Seven signal lines enter a motor's plastic rear cover through this socket. It stands on a flat pedestal of 23 × 13.5 mm, whose middle is the datum: x along its length, z outward.

In the pedestal are an opening of 10.2 × 5.4 mm for the wires, two M1.6 threads at x = ±9.05 for fixing you, and four more on 16.8 × 8.1 mm. The plug's own screws go into those four, through your part. A 1.5 mm rubber cord seals you to the pedestal.

The contacts are flat pins, 0.4 × 0.6 mm: four at y = −1 and three at y = +1, each row at 2 mm pitch. Their tips are at z = 6.4, and their tails reach 1.2 mm inward. From z = 0.7 to 1.7 each pin is 1.2 mm wide instead of 0.6, to anchor it in the plastic. The plug slips over a shroud of 10.2 × 7.6 mm that ends at z = 7.2, and must go in one way only. Low voltage, IP65 when plugged, 60,000 a year.

Seven small pins have to be held in line and sealed, so the socket is moulded round them, in flame-retardant PBT with 30% glass. The mould holds each pin at tip and tail.

The base is 21.5 × 12.5 × 3.2 mm and stays inside the pedestal's outline. The floor round the pins is 2.4 mm thick. The shroud rises 4 mm from the base, so its rim stands 0.8 mm above the tips and guards them. One corner of its 8.6 × 5.2 mm mouth is cut off by 1.2 mm, which keys the plug.

The plug's screws pass through four 2.1 mm holes into the pedestal, so the socket needs no threads of its own. The two fixing screws sit in notches 1.2 mm deep at the ends.

A groove 1.15 mm deep under the base squeezes the 1.5 mm cord by 23%. It runs round the wire opening and inside all six screw holes.

CAD program (CadQuery, mm):

```python
"""Encoder socket."""

import cadquery as cq

DRAFT = 0.5  # of the shroud and its mouth; the base and its notches have SOCKET_DRAFT
SOFT_EDGE = 0.2
SCREW_RECESS = 1.2
BAY_LEAD = 0.25
SOCKET_FLOOR, SOCKET_DRAFT = 2.4, 1
ANCHOR = (0.7, 1.7, 0.5)
GASKET_GROOVE = (1.9, 1.15)
SIGNAL_BASE, SIGNAL_R = (21.5, 12.5, 3.2), 2.6
PLUG_HOLES, PLUG_HOLE_D = (16.8, 8.1), 2.1
SIGNAL_SCREWS, SIGNAL_NOTCH = 18.1, (14.4, 3.6)
SIGNAL_SHROUD, SIGNAL_SHROUD_R, SIGNAL_MOUTH, SIGNAL_KEY = (10.2, 7.6, 4), 1.2, (8.6, 5.2), 1.2
CONTACT_T, CONTACT_W, CONTACT_TIP, CONTACT_TAIL, CONTACT_PITCH = 0.4, 0.6, 6.4, 1.2, 2
SIGNAL_GASKET = (12, 8.6, 1.8)
CLEAR = {1.6: 1.8, 2: 2.4, 2.5: 2.9, 3: 3.4}  # clearance holes


def corners(w, h):
    return [(i * w / 2, j * h / 2) for i in (-1, 1) for j in (-1, 1)]


CONTACTS = [((k - 3) * CONTACT_PITCH / 2, CONTACT_PITCH / 2 * (1 if k % 2 else -1)) for k in range(7)]
SIGNAL_FIXINGS = [(side * SIGNAL_SCREWS / 2, 0) for side in (-1, 1)]


def rounded_rect(w, h, r):
    return cq.Sketch().rect(w, h).vertices().fillet(r).reset()


def band(path, width, height):
    """A closed band of that width along a rounded rectangle."""
    w, h, r = path
    outer = cq.Workplane("XY").placeSketch(rounded_rect(w + width, h + width, r + width / 2)).extrude(height)
    inner = cq.Workplane("XY").placeSketch(rounded_rect(w - width, h - width, r - width / 2)).extrude(height)
    return outer.cut(inner)


def contact_outline(width, tip, tail):
    """Half of a flat contact: pointed tip, anchor in the plastic, solder tail."""
    w, (z0, z1, reach) = width / 2, ANCHOR
    reach = min(reach, w)
    return [(w, -tail), (w, z0), (w + reach, z0), (w + reach, z1), (w, z1), (w, tip - 0.4), (w - min(0.4, w / 3), tip)]


def both_sides(half):
    return half + [(-x, y) for x, y in reversed(half)]


def signal_contact(x, y):
    """A flat contact where it stands in its socket."""
    return (
        cq.Workplane("YZ", origin=(x - CONTACT_T / 2, y, 0))
        .polyline(both_sides(contact_outline(CONTACT_W, CONTACT_TIP, CONTACT_TAIL)))
        .close()
        .extrude(CONTACT_T)
    )


def encoder_socket_body():
    w, h, t = SIGNAL_BASE
    top, (x, y) = t + SIGNAL_SHROUD[2], (SIGNAL_MOUTH[0] / 2, SIGNAL_MOUTH[1] / 2)
    base = (
        cq.Workplane("XY")
        .placeSketch(rounded_rect(w, h, SIGNAL_R))
        .extrude(t, taper=SOCKET_DRAFT)
        .faces(">Z")
        .edges()
        .fillet(SOFT_EDGE)
    )
    notches = (
        cq.Workplane("XY", origin=(0, 0, t))
        .pushPoints([(side * (SIGNAL_NOTCH[0] + 5) / 2, 0) for side in (-1, 1)])
        .rect(5, SIGNAL_NOTCH[1])
        .extrude(-SCREW_RECESS, taper=SOCKET_DRAFT)
    )
    shroud = (
        cq.Workplane("XY", origin=(0, 0, t))
        .placeSketch(rounded_rect(*SIGNAL_SHROUD[:2], SIGNAL_SHROUD_R))
        .extrude(SIGNAL_SHROUD[2], taper=DRAFT)
    )
    body = base.cut(notches).union(shroud).faces(">Z").edges().fillet(0.3)

    # one cut corner keys the plug
    outline = [(-x, -y), (x, -y), (x, y - SIGNAL_KEY), (x - SIGNAL_KEY, y), (-x, y), (-x, -y)]
    mouth = (
        cq.Workplane("XY", origin=(0, 0, top))
        .placeSketch(cq.Sketch().polygon(outline).vertices().fillet(0.4).reset())
        .extrude(SOCKET_FLOOR - top, taper=DRAFT)
    )
    body = (
        body.cut(mouth)
        .faces(">Z")
        .edges(cq.selectors.BoxSelector((-x - 0.1, -y - 0.1, top - 0.1), (x + 0.1, y + 0.1, top + 0.1)))
        .chamfer(BAY_LEAD)
    )

    plug_holes = cq.Workplane("XY").pushPoints(corners(*PLUG_HOLES)).circle(PLUG_HOLE_D / 2).extrude(top)
    screw_holes = cq.Workplane("XY").pushPoints(SIGNAL_FIXINGS).circle(CLEAR[1.6] / 2).extrude(top)
    return body.cut(band(SIGNAL_GASKET, *GASKET_GROOVE)).cut(plug_holes).cut(screw_holes)


socket = encoder_socket_body()
for x, y in CONTACTS:
    socket = socket.cut(signal_contact(x, y))

result = socket
```
